Flaps and ailerons on this drone are folded sheet over foam, and turn on a 1.5 mm wire. The sheet is notched wherever a hinge bracket or the control horn reaches the wire. Each notch is 3.2 mm wide and ends 15 mm aft of the wire. We need a rib for each side of a notch, to hold the wire and pass the horn's load into the sheet.

Inside the sheet, measured from the wire's axis: the nose has a radius of 2.7 mm about the axis. From it the roof falls aft at 12 degrees. The lowest corner is about 7 aft and 14 below, and from there the floor rises aft at 3 degrees. A straight front wall joins nose and corner.

The horn is 3 mm thick and is glued to the wire and to the faces of the two ribs beside it. The pushrod loads the horn, 32 mm from the wire, with up to 115 N, shared by these two ribs. Quantity: 1920 a year.

At 1920 a year the rib should be one flat outline with one hole. It is laser-cut from 2 mm plywood, which bonds to both sheet and foam. The hole is drilled afterwards, to 1.6 mm, so that it fits the wire closely.

The outline follows the inside of the sheet with 0.12 mm left for glue, so nose, roof, front wall and floor all bond and the rib cannot turn.

It ends 26 mm aft of the wire. That is 11 mm past the end of the notch, so the load reaches sheet that has not been cut.

Each rib beside the horn takes about 58 N. On 1.5 x 2 mm of wire bearing that is 19 MPa. The glued outline takes the horn's turning moment.

CAD program (CadQuery, mm):

```python
"""Wing surface rib."""

import math
import cadquery as cq

SURFACE_SHEET = 0.3
GLUE = 0.12
WING_SIDES = {1: (0.33, 52, 41, 14), -1: (0.22, 18, 14, 4)}  # place of the crest, its height at root and tip, height at the hinge
FLAP_CHORD = 64
NOSE_R = 3
HEEL_R = 1.3
HINGE_WIRE = 1.5
SURFACE_RIB_L, SURFACE_RIB_T = 26, 2  # a rib on each side of a notch carries hinge wire and horn
BOTH = (1, -1)


def sin(degrees):
    return math.sin(math.radians(degrees))


def cos(degrees):
    return math.cos(math.radians(degrees))


def surface_corners():
    """A surface's section (aft, up), with sharp corners: from the top of its trailing edge over the nose and the heel to the bottom of that edge."""
    chord, top, bottom = FLAP_CHORD, WING_SIDES[1][3], WING_SIDES[-1][3]
    axis, edge = top - NOSE_R, SURFACE_SHEET + GLUE / 2
    upper, heel, lower = (chord, edge - axis), (6.5, 0.5 - bottom - axis), (chord, -edge - axis)
    back, chin = (math.degrees(math.atan2(y, x) + way * math.acos(NOSE_R / math.hypot(x, y))) for (x, y), way in zip((upper, heel), BOTH))
    middle = (back + chin + 360) / 2
    reach = NOSE_R / cos(middle - back)
    return upper, (reach * cos(middle), reach * sin(middle)), heel, lower


def surface_room(inset, thickness):
    """What lies an inset inside a surface's outside, as far aft as its two sides stay apart."""
    upper, nose, heel, lower = surface_corners()
    room = (
        cq.Workplane("XY")
        .polyline([upper, nose, heel, lower])
        .close()
        .offset2D(-inset, "intersection")
        .extrude(thickness)
    )
    for corner, radius in ((nose, NOSE_R), (heel, HEEL_R)):
        nearest = cq.selectors.NearestToPointSelector((*corner, thickness / 2))
        room = room.edges("|Z").edges(nearest).fillet(radius - inset)
    return room


result = (
    surface_room(SURFACE_SHEET + GLUE, SURFACE_RIB_T)
    .intersect(cq.Workplane("XY").box(2 * SURFACE_RIB_L, 40, SURFACE_RIB_T, centered=(True, True, False)))
    .cut(cq.Workplane("XY").circle(HINGE_WIRE / 2 + 0.05).extrude(SURFACE_RIB_T))
)
```
